Closes a gel-filled power module and carries two of its M8 terminals. Datum: middle of the sink face.
- Housing rim at z = 45.5. Opening 65.6 x 46.6 mm, stepped out to x = 33.3 over the middle 32.6 mm of its +x side, plus a neck 23 wide to x = -44.3.
- The neck's end wall is open above a copper pad (top at z = 32). Two upright grooves flank the gap: 2.6 wide, 22.6 over both, centred at x = -46.7.
- Copper straps, 18 x 2.5, stand upright at x = 17.5 (y = 18 to 20.5) and x = -17.5 (y = -18 to -20.5). Once the cover is on, they are folded flat, underside at z = 49.5, holes at y = 0.
- Under each hole: an M8 nut, 13 across flats, 6.8 high, tightened to 9 N·m. The screw's tip reaches z = 39.6.
- Earthed clamp plates below, top at z = 33.05.
- Gel is poured after the cover is glued on.
- 10,000 a year; flame retardant.

The straps must pass through before they are folded, so the cover has two slots, 18.5 x 3.1 mm. Beside each, a rounded rib gives the copper an edge to fold over, and a seat 1 mm above the top carries the tab.

In each seat a hexagon pocket, 13.4 mm across flats and 7 deep, stops the nut turning. Below it a blind well, 11 deep in all, takes the screw's tip. Its 1.6 mm floor keeps that live tip from the earthed plate.

A 3 mm hole beside each nut lets the gel in, and the folded tab shuts it.

A lip 1.2 mm thick and 3 deep is glued inside the rim; its outline isn't round, so it also passes on the torque. A tongue 22 mm wide reaches down into the end wall's grooves, to 0.3 mm above the pad.

It is injection moulded in flame-retardant, glass-filled PBT. The top is 2 mm thick inside the lip and bevelled round its edge.

CAD program (CadQuery, mm):

```python
"""Cover."""

import math

import cadquery as cq

BASE_L = 92
WIDTH = 50
MOUNT_Y = 19
COPPER_T = 2.5
BEND_R = 2
TERMINAL_X = 17.5
TERMINAL_Z = 52
RISER_Y = 18
PAD_Z = 32
POCKET_AF = 13.4
POCKET_DEPTH = 7
WELL_D = 9
WELL_DEPTH = 11
DRAFT, WALL, BOSS_WALL, CORNER_R = 0.5, 2, 1.6, 0.8
BODY_X = 34.5
NECK_Y = 13.2
SHROUD_X = 45.8
RIM_Z = 45.5
ROOM_X = 33
COVER_T, COVER_X, COVER_INSET, BEVEL_W, BEVEL_H = 3, -48, 0.6, 3, 2
SLOT_L, SLOT_W, RIB_W = 18.5, 3.1, 1.5
LIP_INSET, LIP_T, LIP_H, TONGUE_W, TONGUE_GAP = 1.8, 1.2, 3, 22, 0.3
SEAT_W, SEAT_END, FILL_Y, FILL_D = 16, 12, 12, 3
COVER_Z = RIM_Z + COVER_T
STRAP_Z = TERMINAL_Z - COPPER_T


def level(z):
    return cq.Workplane("XY", origin=(0, 0, z))


def case_plan(inset, left, right):
    """The body with its necks from left to right, hollowed round the mounting screws."""
    return (
        cq.Sketch()
        .rect(2 * (BODY_X - inset), WIDTH - 2 * inset)
        .push([((left + right) / 2, 0)])
        .rect(right - left, 2 * (NECK_Y - inset))
        .reset()
        .clean()
        .vertices(cq.selectors.BoxSelector((-BODY_X, -NECK_Y, -1), (BODY_X, NECK_Y, 1)))
        .fillet(MOUNT_Y - NECK_Y + inset)
        .reset()
    )


def inner_plan(inset):
    return case_plan(inset, inset - BASE_L / 2, SHROUD_X - inset)


def room_plan(inset):
    """The room that is open to the cover."""
    end = ROOM_X + WALL - inset
    return (
        inner_plan(inset)
        .push([(end + BASE_L / 2, 0)])
        .rect(BASE_L, WIDTH, mode="s")
        .reset()
        .vertices("<X or >Y or <Y")
        .fillet(CORNER_R)
        .reset()
    )


def hexagon(across_flats):
    """A hexagon with two flats across x."""
    return cq.Sketch().regularPolygon(across_flats / 2 / math.cos(math.pi / 6), 6)


def make_nut_boss(top):
    """The wall round a nut pocket and its well."""
    well = level(top - WALL).circle(WELL_D / 2 + BOSS_WALL).extrude(-(WELL_DEPTH + BOSS_WALL - WALL), taper=DRAFT)
    return (
        level(top - WALL)
        .placeSketch(hexagon(POCKET_AF + 2 * BOSS_WALL))
        .extrude(-(POCKET_DEPTH + BOSS_WALL - WALL), taper=DRAFT)
        .union(well)
    )


def make_nut_pocket(top):
    """A hexagon that stops the nut turning, and a blind well for the screw's tip."""
    well = level(top).circle(WELL_D / 2).extrude(-WELL_DEPTH, taper=DRAFT)
    return (
        level(top)
        .placeSketch(hexagon(POCKET_AF).vertices().fillet(CORNER_R).reset())
        .extrude(-POCKET_DEPTH, taper=DRAFT)
        .union(well)
    )


def make_tongue():
    # The cover's tongue, which ends TONGUE_GAP above the copper pad
    return (
        level(RIM_Z)
        .center(COVER_X + TONGUE_GAP + WALL / 2, 0)
        .rect(WALL, TONGUE_W)
        .extrude(PAD_Z + TONGUE_GAP - RIM_Z, taper=DRAFT)
    )


cover = (
    level(RIM_Z)
    .placeSketch(case_plan(COVER_INSET, COVER_X, 0))
    .extrude(COVER_T)
    .faces(">Z")
    .edges()
    .chamfer(BEVEL_H, BEVEL_W)
)
cover = cover.cut(level(RIM_Z).placeSketch(room_plan(LIP_INSET + LIP_T)).extrude(COVER_T - WALL))

# A lip is glued into the rim with a lap, and the tongue into the end wall
lip = (
    level(RIM_Z)
    .placeSketch(room_plan(LIP_INSET))
    .extrude(-LIP_H)
    .cut(level(RIM_Z).placeSketch(room_plan(LIP_INSET + LIP_T)).extrude(-LIP_H))
)
cover = cover.union(lip).union(make_tongue())

# At each terminal: slot, and the rib that the strap is folded over. Under its tab a seat, a nut pocket and a hole for the gel
seat = (
    level(COVER_Z)
    .center(0, (RISER_Y - BEND_R - SEAT_END) / 2)
    .rect(SEAT_W, SEAT_END + RISER_Y - BEND_R)
    .extrude(STRAP_Z - COVER_Z)
)
rib = (
    cq.Workplane("YZ")
    .center(RISER_Y - BEND_R, COVER_Z)
    .slot2D(2 * (STRAP_Z - COVER_Z), RIB_W, 90)
    .extrude(SLOT_L / 2, both=True)
)
boss = make_nut_boss(STRAP_Z)
pocket = make_nut_pocket(STRAP_Z)
fill_hole = level(RIM_Z).center(0, FILL_Y).circle(FILL_D / 2).extrude(STRAP_Z - RIM_Z)
slot = level(RIM_Z).center(0, RISER_Y + COPPER_T / 2).rect(SLOT_L, SLOT_W).extrude(COVER_T)

for angle in (0, 180):
    for part in (seat, rib, boss):
        cover = cover.union(part.translate((TERMINAL_X, 0, 0)).rotate((0, 0, 0), (0, 0, 1), angle))
    for opening in (pocket, fill_hole, slot):
        cover = cover.cut(opening.translate((TERMINAL_X, 0, 0)).rotate((0, 0, 0), (0, 0, 1), angle))

result = cover
```
